A helicopter blade hangs on one 5 mm bolt and pulls on it with 3.9 kN. Its wooden root lies between two aluminium plates, each 2.28 mm thick and 24 mm wide, that take the whole pull; this part brings it from the plates to the bolt. The root, 14 mm thick over the plates, stands in a 14 mm fork, which the bolt must be able to squeeze onto the plates, so that friction steadies the blade as it swings up to 14° either way. Plates and wood will be bored to suit the part.

The plates are thin, so the pull needs a larger diameter than the bolt's. On 5 mm they would see 3,900 / (5 × 4.56) = 171 MPa. A 10 mm bush brings that to about 100 MPa, allowing for its chamfers. Going larger would eat into the plates: at 10 mm, 14 mm of each plate's width is left to carry the pull, at 61 MPa.

The length is 13.8 mm, 0.1 mm short of each plate's face. A full 14 mm bush could prop the fork open, and the bolt would then clamp the bush instead of the plates.

The 5.1 mm bore passes the bolt. Brass runs well on a plain steel shank as the blade swings, but the bolt chosen, an M5 × 35 cap screw, has 22 mm of thread, which reaches up to the middle of the bush. At best 6.9 mm of the bore then bears on plain shank, at 3,900 / (5 × 6.9) = 113 MPa, and the thread files the rest. Before the blade flies, the bolt must be changed for an M5 × 45, cut to 35 mm. Its plain shank is at least 19 mm long, of which 6.1 mm lie above the bush, so 12.9 mm bear, at about 60 MPa. The bush is turned and drilled from bar, with small chamfers outside so that it enters the bonded root.

The model, in CadQuery:

```python
"""Blade bush."""

import cadquery as cq

LEAD_IN = 0.3
FORK_GAP = 14
BUSH_D = 10
BORE_D = 5.1
LENGTH = FORK_GAP - 0.2  # short, so that the fork clamps the plates

result = (
    cq.Workplane("XY")
    .circle(BUSH_D / 2)
    .extrude(LENGTH / 2, both=True)
    .faces("<Z or >Z")
    .edges()
    .chamfer(LEAD_IN)
    .cut(cq.Workplane("XY").circle(BORE_D / 2).extrude(LENGTH, both=True))
)
```
